At each end of a toy's four-cell string, a contact has to bring the current out of the battery bay. One touches a plus button, 3.7 across. The other carries a soldered coil spring, 4.7 inside, that presses on a cell's minus end. I'd like one shape for both; that makes 100,000 a year.

Datum: the cell's axis, on the bay's end wall. The floor is 5.15 below the axis and 1.2 thick, and the bay is 9 deep. The slot against the wall is 10.6 wide and 0.5 thick. In front of it stand two lips, 1.1 thick and 8.4 apart, that stop a cell's end face; only the plus button, 1.2 high, reaches in between them. Two holes, each 3 wide and 1 deep, pass through the floor at 2.4 either side of the axis, with 4 mm of room beneath. There the factory solders either a 0.9 insulated lead with a 0.38 core or a 0.5 fuse leg. Expect 1.4 A in a stall.

One shape serves both ends because a single pip does both jobs: 0.7 high and 3 across at its top, it reaches the plus button, and its 4.4 foot centres the spring.

The plate is 0.3 brass, stamped and nickel plated, so that it solders well and stays bright. At 10.4 wide and 8.65 tall, it fills its slot with 0.1 a side.

Two fingers, 2.4 wide, go down through the floor and divide the work. One is folded under and holds the contact in the case. The other stays straight as the solder tag, so the fold never loads the joint.

The tag ends 3.4 below the floor, which leaves 0.6 of the room beneath. Its 1.0 hole takes the 0.5 fuse leg or the bared lead, so either is held in place before the iron touches it.

The part in build123d (millimetres):

```python
"""End contact."""

import math
from build123d import *

UP = (Align.CENTER, Align.CENTER, Align.MIN)
CELL_D = 10.3
CASE_T = 1.2
STRIP, PIP_D, PIP_H = 0.3, 3, 0.7  # contacts
END_CONTACT_W = 10.4
CONTACT_TOP = 3.5
TAG_X, TAG_W, TAG_L, TAG_HOLE = 2.4, 2.4, 4.6, 1  # solder tag
TAB_REACH, TAB_R = 2.4, 0.3  # each contact's tab is folded under the bay's floor
CONTACT_FOOT = -CELL_D / 2
TAB_L = CASE_T - TAB_R + math.pi / 2 * (TAB_R + STRIP / 2) + TAB_REACH - STRIP - TAB_R
TAG_HOLE_Y = CONTACT_FOOT - TAG_L + TAG_W / 2


def contact_corners(width, tag):
    """A contact's flat outline about the cell's axis, as corners (x, y, radius); its foot stands on the bay's floor."""
    half, fingers = width / 2, []
    for x, length, radius in [(-TAG_X, TAB_L, 0.2), (TAG_X, TAG_L, 1)] if tag else [(0, TAB_L, 0.2)]:
        left, right, tip = x - TAG_W / 2, x + TAG_W / 2, CONTACT_FOOT - length
        fingers += [(left, CONTACT_FOOT, 0.2), (left, tip, radius), (right, tip, radius), (right, CONTACT_FOOT, 0.2)]
    return [(-half, CONTACT_FOOT, 0.8), *fingers, (half, CONTACT_FOOT, 0.8), (half, CONTACT_TOP, 0.8), (-half, CONTACT_TOP, 0.8)]


def contact_blank(width, pips, tag):
    corners = contact_corners(width, tag)
    with BuildPart() as plate:
        with BuildSketch() as outline:
            Polygon(*[(x, y) for x, y, _ in corners], align=None)
            for x, y, radius in corners:
                fillet(outline.vertices().sort_by_distance((x, y, 0))[0], radius)
            if tag:
                with Locations((TAG_X, TAG_HOLE_Y)):
                    Circle(TAG_HOLE / 2, mode=Mode.SUBTRACT)
        extrude(amount=STRIP)
        for z, mode in ((STRIP, Mode.ADD), (0, Mode.SUBTRACT)):  # a pip meets the cell's plus, or centres a spring
            with Locations(*[(x, y, z) for x, y in pips]):
                Cone(PIP_D / 2 + PIP_H, PIP_D / 2, PIP_H, align=UP, mode=mode)
    return plate.part


width = END_CONTACT_W
pips = [(0, 0)]
tag = True

tab_x, under = -TAG_X if tag else 0, CONTACT_FOOT - CASE_T
root = under + TAB_R + 0.2
with BuildPart() as folded:
    add(contact_blank(width, pips, tag))
    with Locations((tab_x, root)):
        Box(TAG_W + 0.2, TAB_L, 1, align=(Align.CENTER, Align.MAX, Align.CENTER), mode=Mode.SUBTRACT)
    with BuildSketch(Plane.YZ.offset(tab_x)) as tab:
        Polygon((root, 0), (root, STRIP), (under, STRIP), (under, TAB_REACH), (under - STRIP, TAB_REACH), (under - STRIP, 0), align=None)
        fillet(tab.vertices().sort_by_distance((under - STRIP, 0, 0))[0], TAB_R + STRIP)
        fillet(tab.vertices().sort_by_distance((under, STRIP, 0))[0], TAB_R)
    extrude(amount=TAG_W / 2, both=True)

result = folded.part
```
